- Holds the free-side bearing of a tilting camera cradle on a drone.
- Datum: the inner face of the side arm, with z towards the cradle. The arm has a 16 mm hole on the axis and four 3.2 mm holes on a 25 mm circle; M3 screws come through from outside and reach 4 mm past the face.
- The bearing is a 688, 8 x 16 x 5 mm, from z = 2 to 7.
- A hollow axle passes through it and ends at z = 0. A circlip, 14 mm across its lugs, is fitted to the axle from the arm's side before the arm goes on.
- The axle's turning flange, 26 mm across, starts at z = 8.
- About 22 N across the axis in a 2 g pull-up, and up to 31 N along it, towards the arm, when the camera is rolled 45°. 30 a year.

A round seat for a small bearing is lathe work, so this is a turned aluminium ring, 32 mm across. It is 7 mm thick, flush with the bearing, and clears the turning flange by 1 mm.

The seat is 5 mm deep and 0.014 mm under the bearing's 16 mm, a light press. Behind it a 2 mm lip stops the outer ring and takes the push towards the arm. The lip's bore has to be smaller than the bearing yet let the circlip through: 15 mm leaves a 0.5 mm ledge all round and clears the 14 mm lugs.

Four M3 threads run right through on the 25 mm circle, with 3 mm of metal to the seat and 2 mm to the rim. Nothing centres the ring on the arm. The play in the arm's holes lets it settle on the axle before the screws are tightened.

The part in build123d (millimetres):

```python
"""Idler housing. z = 0 lies on the side arm."""

import math
from build123d import *

M3 = 3
LEAD_IN = 0.3
BEARING_PRESS = 0.014  # N7 seat for the small bearings
MOTOR_PCD = 25  # four M3, the usual outrunner face
BEARING_688 = (8, 16, 5)
IDLER_D, IDLER_T, IDLER_LIP_D = 32, 7, 15


def polar(radius, angle):
    return radius * math.cos(math.radians(angle)), radius * math.sin(math.radians(angle))


def ring_of(diameter, count=4, start=45):
    """Places on a bolt circle."""
    return [polar(diameter / 2, start + k * 360 / count) for k in range(count)]


def half_section(points):
    """A closed outline of (radius, z) points, to be revolved about z."""
    with BuildSketch(Plane.XZ) as outline:
        with BuildLine():
            Polyline(*points, close=True)
        make_face()
    return outline.sketch


def rims(part, radius, *heights):
    """The round edges of that radius at those heights."""
    return [e for e in part.edges().filter_by(GeomType.CIRCLE)
            if abs(e.radius - radius) < 1e-3 and any(abs(e.arc_center.Z - z) < 1e-3 for z in heights)]


BASE_SCREWS = ring_of(MOTOR_PCD)

seat, floor = (BEARING_688[1] - BEARING_PRESS) / 2, IDLER_T - BEARING_688[2]
with BuildPart() as housing:
    revolve(half_section([(IDLER_LIP_D / 2, 0), (IDLER_D / 2, 0), (IDLER_D / 2, IDLER_T), (seat, IDLER_T), (seat, floor),
                          (IDLER_LIP_D / 2, floor)]), Axis.Z)
    chamfer(rims(housing, seat, IDLER_T) + rims(housing, IDLER_D / 2, IDLER_T), LEAD_IN)
    with Locations(*BASE_SCREWS):
        Hole(M3 / 2)

result = housing.part
```
